- One of a pair that lets a robot's brake slip before the gear is overloaded.
- Turns with a steel hub: 29.96 mm seat with two flats 28.4 mm apart, backed by a 42 mm flange.
- Rubs on a hard steel star with a 30.2 mm bore and a 43 mm body.
- A disc spring, 41 mm outside, presses the stack with 420 N, its outer edge on one washer. Each washer has 1 mm of height.
- The pair must slip between 2.6 and 6.6 N m, dry, for the robot's life, with no sticking after months at rest.
- Four in each robot: 12,000 a year.

Dry friction against hard steel points to phosphor bronze, which doesn't rust to the star and slides at roughly 0.2 to 0.4. I make the washer 42 mm across, like the flange behind it. The rubbing ring then has a mean radius of 18.2 mm, and two faces under 420 N, pressed evenly, slip at 3.06 to 6.12 N m, inside the window. But the disc spring bears on its outer edge, and 1 mm of bronze hardly spreads that load. With all of it at 20.5 mm radius the upper figure is 6.9 N m, 0.3 too much. A torque gauge can't cure that, as it shows the friction of one day and not of a life. So the disc spring must change to one of 380 N: the pair then slips at 2.77 N m with friction 0.2 and even pressure, and at 6.23 N m with friction 0.4 and all the load at the edge. Each hub is also run in with its washers, and goes into a robot only if it slips between 2.6 and 6.6 N m on the gauge. Pressure averages only 0.63 MPa.

The bore follows the hub: 30.1 mm, with two flats 28.5 mm apart, so the washer slides on by hand and can't turn. At 6.9 N m each washer takes half, and its flats push on the hub with about 360 N near their ends. Strip 1 mm thick fills the height. Bore and outline are cut in one stroke, which keeps them concentric.

The model, in FreeCAD:

```python
"""Large friction washer."""

import math
import FreeCAD as App
import Part
from FreeCAD import Vector

bearing = (6805, 25, 37, 7)  # number, bore, outside, width
FRICTION_T = 1
HUB_FLAT = 0.8

star_seat = bearing[1] / 2 + 2.5
bore = star_seat + 0.05
flat_y = bore - HUB_FLAT
flat_x = math.sqrt(bore**2 - flat_y**2)

# Round hole with a flat on each side
hole = Part.Wire([
    Part.LineSegment(Vector(-flat_x, -flat_y, 0), Vector(flat_x, -flat_y, 0)).toShape(),
    Part.Arc(Vector(flat_x, -flat_y, 0), Vector(bore, 0, 0), Vector(flat_x, flat_y, 0)).toShape(),
    Part.LineSegment(Vector(flat_x, flat_y, 0), Vector(-flat_x, flat_y, 0)).toShape(),
    Part.Arc(Vector(-flat_x, flat_y, 0), Vector(-bore, 0, 0), Vector(-flat_x, -flat_y, 0)).toShape(),
])

washer = Part.makeCylinder(star_seat + 6, FRICTION_T)
washer = washer.cut(Part.Face(hole).extrude(Vector(0, 0, FRICTION_T)))

result = washer
Part.show(result)
```
